We need a lid for a boxed magnetizing coil. Rotors of 16 mm diameter are lowered through it, and the box is hoisted by it. Zero is the bore axis at the tops of the posts; y runs to the rear.

- Four posts with M6 threads stand at ±140, ±154.
- A guide bush, 26.6 mm outside, rises 6 mm above zero. It sits loosely on the bore's liner, must follow it, and must not lift out with a rotor.
- The front panel's edge, 256.6 long and 5.4 thick, rises 2.6 mm at y = -154 and needs support against plug forces.
- Two M10 eyes with lock nuts go near opposite corners. Design for 400 N each, four times the static share.
- Eddy currents lift the lid by an estimated 500 N per pulse.
- An earth wire with an M4 lug arrives inside at -120, 60.

The seated rotor's shaft ends at +36.5, and 20 mm must stay free. Yearly need: 40.

Hoisting threads and an earth connection call for metal: aluminium 6061-T6, faced from 10 mm plate to 9 and milled to 320 x 340. At 9 mm thick it leaves 27.5 mm of shaft free.

The M10 threads lie at -114, 130 and 114, -130, only 35 mm from a post screw, so most of the lift goes straight into that post. The four countersunk post screws share the eddy force, 500 / 4 = 125 N each.

The loading hole is 18 mm, 1 mm clear round the rotor. Below it a 28 mm recess, 7 deep, leaves a 2 mm lip that keeps the bush in. The bush has 0.7 mm of room at its side and 1 mm above, so the liner places it, not the lid.

The panel's groove is 5.5 wide, 3 deep and 262 long. The spare 2.7 mm at each end clears the cutter's 2 mm corners.

The M4 earth hole is blind, 7.5 mm deep, so the outside stays closed.

The model, in build123d:

```python
"""Top plate."""

from build123d import *

CORE = {4: 3.3, 5: 4.2, 6: 5, 8: 6.8, 10: 8.5}  # tap drills
CLEAR = {4: 4.5, 5: 5.5, 6: 6.6, 8: 9, 10: 11}  # clearance holes
SINK_D = 13.44  # head of ISO 10642 M6
RUN_OUT = 2.5  # drilled beyond a blind thread
EDGE = 0.5  # edge break
WIDTH = 320
DEPTH = 340
PLATE_T = 9
POST_X, POST_Y = 140, 154
GROOVE_W = 5.5
TONGUE_DEPTH = 3
FRONT_GROOVE, FRONT_GROOVE_R = (262, GROOVE_W), 2
TOP_HOLE_D, TOP_LIP = 18, 2
EYE_X, EYE_Y = 114, 130
LID_EARTH, LID_TAP, LID_RUN_OUT = (-120, 60), 6.4, 1.1
BUSH_SEAT = 28
UP = (Align.CENTER, Align.CENTER, Align.MIN)
FLIP = Rot(180, 0, 0)


def corners(x, y):
    return [(-x, -y), (x, -y), (x, y), (-x, y)]


POSTS = corners(POST_X, POST_Y)
EYES = [(-EYE_X, EYE_Y), (EYE_X, -EYE_Y)]


def boss(d, low, high, mode=Mode.ADD):
    with Locations((0, 0, low)):
        Cylinder(d / 2, high - low, align=UP, mode=mode)


def drill(places, d):
    with Locations(*places):
        Hole(d / 2)


def tap_blind(places, d, depth, run_out=RUN_OUT):
    with Locations(*places):
        Hole(d / 2, depth)
        Hole(CORE[d] / 2, depth + run_out)


def slab(size, radius, low, high):
    with BuildPart() as part:
        with BuildSketch(Plane.XY.offset(low)):
            RectangleRounded(*size, radius)
        extrude(amount=high - low)
    return part.part


def plate(width):
    with BuildPart() as part:
        Box(width, DEPTH, PLATE_T, align=UP)
        chamfer(part.edges().filter_by(Plane.XY), EDGE)
    return part.part


def front_groove(low):
    add(Pos(Y=-POST_Y) * slab(FRONT_GROOVE, FRONT_GROOVE_R, low, low + TONGUE_DEPTH), mode=Mode.SUBTRACT)


with BuildPart() as part:
    add(plate(WIDTH))
    with Locations((0, 0, PLATE_T)):
        CounterSinkHole(TOP_HOLE_D / 2, TOP_HOLE_D / 2 + EDGE, counter_sink_angle=90)
    boss(BUSH_SEAT, 0, PLATE_T - TOP_LIP, Mode.SUBTRACT)  # seat of the guide bush
    front_groove(0)
    drill(EYES, 10)  # M10
    with Locations(*[(*at, PLATE_T) for at in POSTS]):
        CounterSinkHole(CLEAR[6] / 2, SINK_D / 2, counter_sink_angle=90)
    tap_blind([Pos(*LID_EARTH) * FLIP], 4, LID_TAP, LID_RUN_OUT)

result = part.part
```
